The shin of a walking robot swings on this shaft between the two cheeks of the thigh.

Measured along the knee axis from the shin's middle:
- The shaft turns with the aluminium shin, whose hub is 34 mm wide and bored 25 mm. A slot 13 mm wide leaves the shaft bare in the middle.
- On each side it carries a hardened bearing ring, bore 25 mm and width 12.5 mm, starting 17 mm out.
- In the slot a moving link passes 13.6 mm from the knee axis.
- Peak load on one bearing: 11 kN, centred about 23 mm out.
- Weight here is swung at every step, so it should be low.

60 shafts a year.

Bore, rings and link leave little choice outside: about 25 mm all along, and 59 mm long so that the ends finish flush with the bearing rings. What remains is the material, the fits and the inside.

The middle is 25.04 mm, a 0.04 mm press in the aluminium hub. Under the rings it is 25.025 mm, because steel on steel bears less strain. In the slot the bare shaft still clears the passing link by about 1 mm.

I bore it out to 19 mm. That takes away 58 % of the weight but only a third of the bending strength. If each half of the hub takes its load at its middle, 11 kN × 11.5 mm = 127 N m gives about 124 MPa in the tube that is left, and shear peaks near 106 MPa. 42CrMo4 carries both easily.

It is turned from bar. Chamfers of 0.5 mm at both ends lead it into the shin and the rings onto it.

The model, in CadQuery:

```python
"""Knee shaft."""

import cadquery as cq

LEAD_IN = 0.5
PRESS = 0.04  # interference of pins, shafts and bushes in aluminium
STEEL_PRESS = 0.025  # in steel, which bears less strain
NEEDLE, NEEDLE_RING_W = (25, 30, 37, 12), 12.5
JOURNAL = NEEDLE[0] + STEEL_PRESS
SLOT = 34  # between the thigh's cheeks


def knee_shaft_profile():
    bore, r, hub, end, w = 9.5, JOURNAL / 2, (NEEDLE[0] + PRESS) / 2, SLOT / 2 + NEEDLE_RING_W, SLOT / 2
    return [(bore, -end), (r, -end), (r, -w), (hub, 0.5 - w), (hub, w - 0.5), (r, w), (r, end), (bore, end)]


shaft = (
    cq.Workplane("XZ")
    .polyline(knee_shaft_profile())
    .close()
    .revolve(360, (0, 0, 0), (0, 1, 0))
    .faces("|Z")
    .edges()
    .chamfer(LEAD_IN)
)

result = shaft
```
